The forearm of a painting robot turns on J4 and carries the wrist's fork. Zero is the face of J4's reducer hub, z along J4.

- Hub: 62 mm across, eight M4 on 42, screwed from the forearm's side. A cable tube 21 across is gripped on the axis.
- A hardened seal ring, 78 bore and 10 long, sits round the root from z = −3 to 7.
- J5 crosses at z = 366. The fork's two plates have flat inner faces at y = ±80, and overlap the forearm from z = 171. Each is held by four M6 screws, at x = ±53 and z = 200 and 246, and two 5 mm dowels, at z = 251 and 189: x = −20 and −33 on the +y plate, 20 and 33 on the other.
- Two motors, 40 mm square, enter through windows in those plates, 92 × 46 and centred at z = 221.
- The wrist's nose, 94 across and 150 long from J5, swings ±125° in the xz plane.
- Outside, a hose clamp's M6 stud enters at x = 72, y = 40, z = 201. Two M4 threads for the user's equipment, at x = −72, y = ±36, z = 157, are shut by screws.
- A gauge blade sets J4's zero in a notch, 4 wide and 5 deep, at x = 64 in the face at z = 7.

At the hub allow 100 N m of bending and 56 of torsion. Lines are tied inside, near the fork. Vapour outside, purge air inside. 40 a year.

A long hollow link that changes from round to square is sand-cast over one core, in A356, with 1.5° of draft. Its walls run from about 6 mm to 11 under the fork's plates.

The root is turned to 78 mm for the seal ring, and recessed 3 mm to centre on the hub. Behind it a 10 mm wall takes the eight screws: torsion gives 56 / (8 × 0.021) = 333 N each. The far end has an 84 mm square mouth, through which a long driver reaches them and the lines go in, tied to a bracket on the lid. Four M4 threads hold that lid.

Toward the fork the sides are milled flat, 160 mm apart, with M6 threads, dowel holes and windows that match the plates'.

The body ends at z = 258. There, at 125°, the nose would nearly touch its two edges, so they are milled back by 8 mm from x = ±66. That leaves 3.6 mm.

The model, in CadQuery:

```python
"""Forearm. The hub's face, zero in the brief, lies at z = 259 here."""

import math
import cadquery as cq

CLEAR = {3: 3.4, 4: 4.5, 5: 5.5, 6: 6.6, 8: 9, 10: 11, 12: 13.5}
LEAD_IN = 0.5
DRAFT, STOCK = 1.5, 3  # sand castings
PRINT = 25  # length of a core's print
MEDIUM = {"face": 19, "hub": 62, "hub_pcd": 42, "hub_n": 8, "hub_m": 4}
HUB_PILOT = 3  # how far a link's recess grips a reducer's hub
J4_SLEEVE_BORE = 78
FOREARM_L = 625
LINK_HALF = 80
WAIST = 265
J4_SEAT = 240
FOREARM_ROWS = [(256, -63, 63, -63, 63, 2), (305, -65, 65, -65, 65, 2.1), (360, -73, 71, -74, 74, 3), (408, -80, 73, -80, 80, 6), (435, -78, 73, -83, 83, 8), (530, -71, 71, -83, 83, 8)]
FOREARM_ROOM = [(276, -55, 55, -55, 55, 2), (305, -59, 59, -59, 59, 2.1), (360, -65, 65, -67, 67, 3), (408, -66, 66, -69, 69, 6.5), (509, -65, 64, -69, 69, 9)]
FOREARM_END = 517
FOREARM_FACET = -72
FOREARM_MOUTH = 84
FOREARM_BEVEL_X, FOREARM_BEVEL = 66, 8  # two edges of its end are milled back, clear of the nose at the ends of J5's range
FOREARM_LID_SCREWS = [(x, y) for x in (-48, 48) for y in (-48, 48)]
SPOT_D, MEDIUM_WALL = 50, 10  # under the heads of a medium reducer's hub screws
WRIST_WINDOW_Z = -145
WRIST_WINDOW = (92, 46)
CHEEK_SCREWS = [(x, z) for x in (-53, 53) for z in (-166, -120)]
CHEEK_DOWELS = [(-20, -115), (-33, -177)]
WRIST_LINER_D = 21
NOTCH, NOTCH_R = (14, 4, 5), {"J4": 64}
HOSE_STUD = 12


def spun(points):
    """A body of revolution about z, from (radius, z) corners."""
    return cq.Workplane("XZ").polyline(points).close().revolve(360, (0, 0, 0), (0, 1, 0))


def drawn(x0, x1, z0, z1, half):
    """A cast block: a rectangle in X and Z, drawn with draft to both sides of the parting at Y = 0."""
    return (
        cq.Workplane("XZ")
        .moveTo((x0 + x1) / 2, (z0 + z1) / 2)
        .rect(x1 - x0, z1 - z0)
        .extrude(half, taper=DRAFT)
        .mirror("XZ", union=True)
    )


def last_below(values, limit):
    """Index of the last of the rising values that is not above the limit."""
    return sum(v <= limit for v in values) - 1


def rib_section(draft, z, x0, x1, y0, y1, n):
    """A link's outline at z; n is 2 for an ellipse and 8 for a rounded square. Its flanks have draft from Y = 0."""
    edges = []
    for side in (1, -1):
        turns = [k * math.pi / 400 for k in range(401)]
        fine = [cq.Vector((x0 + x1) / 2 + side * (x1 - x0) / 2 * math.copysign(abs(math.cos(t)) ** (2 / n), math.cos(t)),
                          (y0 + y1) / 2 + side * (y1 - y0) / 2 * (math.sin(t) ** (2 / n) if 0 < k < 400 else 0), z) for k, t in enumerate(turns)]
        fine = [v - cq.Vector((2 * v.x - x0 - x1) / (x1 - x0) * abs(v.y) * math.tan(math.radians(draft)), 0, 0) for v in fine]
        run = [0]
        for a, b in zip(fine, fine[1:]):
            run.append(run[-1] + (b - a).Length)
        points = [fine[0]]
        for k in range(1, 16):
            s = run[-1] * k / 16
            i = last_below(run, s)
            points.append(fine[i] + (fine[i + 1] - fine[i]) * ((s - run[i]) / (run[i + 1] - run[i])))
        points.append(fine[-1])
        tangents = [cq.Vector(0, way * side * run[-1] / 16, 0) for way in (1, -1)]
        edges.append(cq.Edge.makeSpline(points, tangents=tangents, parameters=list(range(17)), scale=False))
    return cq.Wire.assembleEdges(edges)


def flowing(rows, count=14):
    """A smooth solid along Z through rows (z, x0, x1, y0, y1, n), lofted at even steps so that it doesn't bulge."""
    rates = [[(v - u) / (b[0] - a[0]) for u, v in zip(a, b)] for a, b in zip(rows, rows[1:])]
    slopes = [rates[0], *([2 * p * q / (p + q) if p * q > 0 else 0 for p, q in zip(a, b)] for a, b in zip(rates, rates[1:])), rates[-1]]
    ribs = []
    for i in range(count):
        z = rows[0][0] + i * (rows[-1][0] - rows[0][0]) / (count - 1)
        k = min(last_below([r[0] for r in rows], z), len(rows) - 2)
        h = rows[k + 1][0] - rows[k][0]
        t = (z - rows[k][0]) / h
        ribs.append(rib_section(DRAFT, *((1 + 2 * t) * (1 - t) ** 2 * a + t * (1 - t) ** 2 * h * p + t * t * (3 - 2 * t) * b + t * t * (t - 1) * h * q
                                         for a, b, p, q in zip(rows[k], rows[k + 1], slopes[k], slopes[k + 1]))))
    return cq.Workplane(obj=cq.Solid.makeLoft(ribs))


RIDGE = STOCK + 2.5  # machining stock at the parting, where the draft adds to it
J4_HUB_Z = J4_SEAT + MEDIUM["face"]
nose = J4_HUB_Z - HUB_PILOT

# the casting's skin, with a round neck at its root
neck = (
    cq.Workplane("XY", origin=(0, 0, nose - STOCK))
    .circle(J4_SLEEVE_BORE / 2 + STOCK)
    .extrude(WAIST + 2 - nose + STOCK)
)
skin = (
    flowing(FOREARM_ROWS, 20)
    .intersect(drawn(FOREARM_FACET, 120, WAIST + 1 - RIDGE, FOREARM_END + RIDGE, 100))
    .union(neck)
)

# its core: the room and the mouth
mouth = (
    drawn(-FOREARM_MOUTH / 2, FOREARM_MOUTH / 2, FOREARM_END - 30, FOREARM_END + 2 * PRINT, FOREARM_MOUTH / 2)
    .faces("|Y").edges().fillet(10)
)
core = flowing(FOREARM_ROOM).faces(">Z").edges().fillet(2).union(mouth)

envelope = cq.Workplane("XY", origin=(0, 0, nose)).box(
    400, 2 * LINK_HALF, FOREARM_END - nose, centered=(True, True, False)
)
forearm = skin.cut(core).intersect(envelope)

r = J4_SLEEVE_BORE / 2  # the forearm's root, from z = nose up, carries the hardened seal ring
forearm = forearm.cut(spun([(r - LEAD_IN, nose), (100, nose), (100, WAIST + 1), (r, WAIST + 1), (r, nose + LEAD_IN)]))

# seat of the reducer's hub, a bore with a lead-in
hub_r = MEDIUM["hub"] / 2
forearm = forearm.cut(
    spun([(0, nose), (hub_r + LEAD_IN, nose), (hub_r, nose + LEAD_IN), (hub_r, J4_HUB_Z), (0, J4_HUB_Z)])
)
hub_face = cq.Workplane("XY", origin=(0, 0, J4_HUB_Z))
forearm = (
    forearm
    .cut(hub_face.circle(WRIST_LINER_D / 2).extrude(MEDIUM_WALL))
    .cut(
        hub_face.polarArray(MEDIUM["hub_pcd"] / 2, 180 / MEDIUM["hub_n"], 360, MEDIUM["hub_n"])
        .circle(CLEAR[MEDIUM["hub_m"]] / 2)
        .extrude(MEDIUM_WALL)
    )
    .cut(cq.Workplane("XY", origin=(0, 0, J4_HUB_Z + MEDIUM_WALL)).circle(SPOT_D / 2).extrude(10))
)

window = (
    cq.Workplane("XY")
    .box(WRIST_WINDOW[0], 200, WRIST_WINDOW[1])
    .edges("|Y").fillet(6.5)
    .translate((0, 0, FOREARM_L + WRIST_WINDOW_Z))
)
forearm = forearm.cut(window)

for side in (-1, 1):
    top = (side * FOREARM_BEVEL_X, FOREARM_END)
    foot = (side * (FOREARM_BEVEL_X + FOREARM_BEVEL), FOREARM_END - FOREARM_BEVEL)
    forearm = forearm.cut(
        cq.Workplane("XZ").polyline([top, foot, (foot[0], top[1])]).close().extrude(LINK_HALF, both=True)
    )

for side in (1, -1):
    flank = cq.Workplane("XZ", origin=(0, side * LINK_HALF, FOREARM_L))
    dowels = [(side * x, z) for x, z in CHEEK_DOWELS]
    forearm = (
        forearm
        .cut(flank.pushPoints(CHEEK_SCREWS).circle(6 / 2).extrude(side * 24))
        .cut(flank.pushPoints(dowels).circle(5 / 2).extrude(side * 7.5))
    )

forearm = forearm.cut(
    cq.Workplane("XY", origin=(0, 0, FOREARM_END)).pushPoints(FOREARM_LID_SCREWS).circle(4 / 2).extrude(-12)
)

# spare threads, square to the drafted facet
for side in (-1, 1):
    forearm = forearm.cut(
        cq.Workplane("YZ")
        .center(side * 36, 0)
        .circle(4 / 2)
        .extrude(10)
        .rotate((0, 0, 0), (0, 0, 1), -side * DRAFT)
        .translate((FOREARM_FACET, 0, 416))
    )

# hose seat
forearm = forearm.cut(cq.Workplane("YZ", origin=(72, 40, 460)).circle(6 / 2).extrude(-HOSE_STUD))

# datum notch
forearm = forearm.cut(
    cq.Workplane("XY", origin=(NOTCH_R["J4"], 0, WAIST + 1)).slot2D(NOTCH[0], NOTCH[1]).extrude(NOTCH[2])
)

result = forearm
```
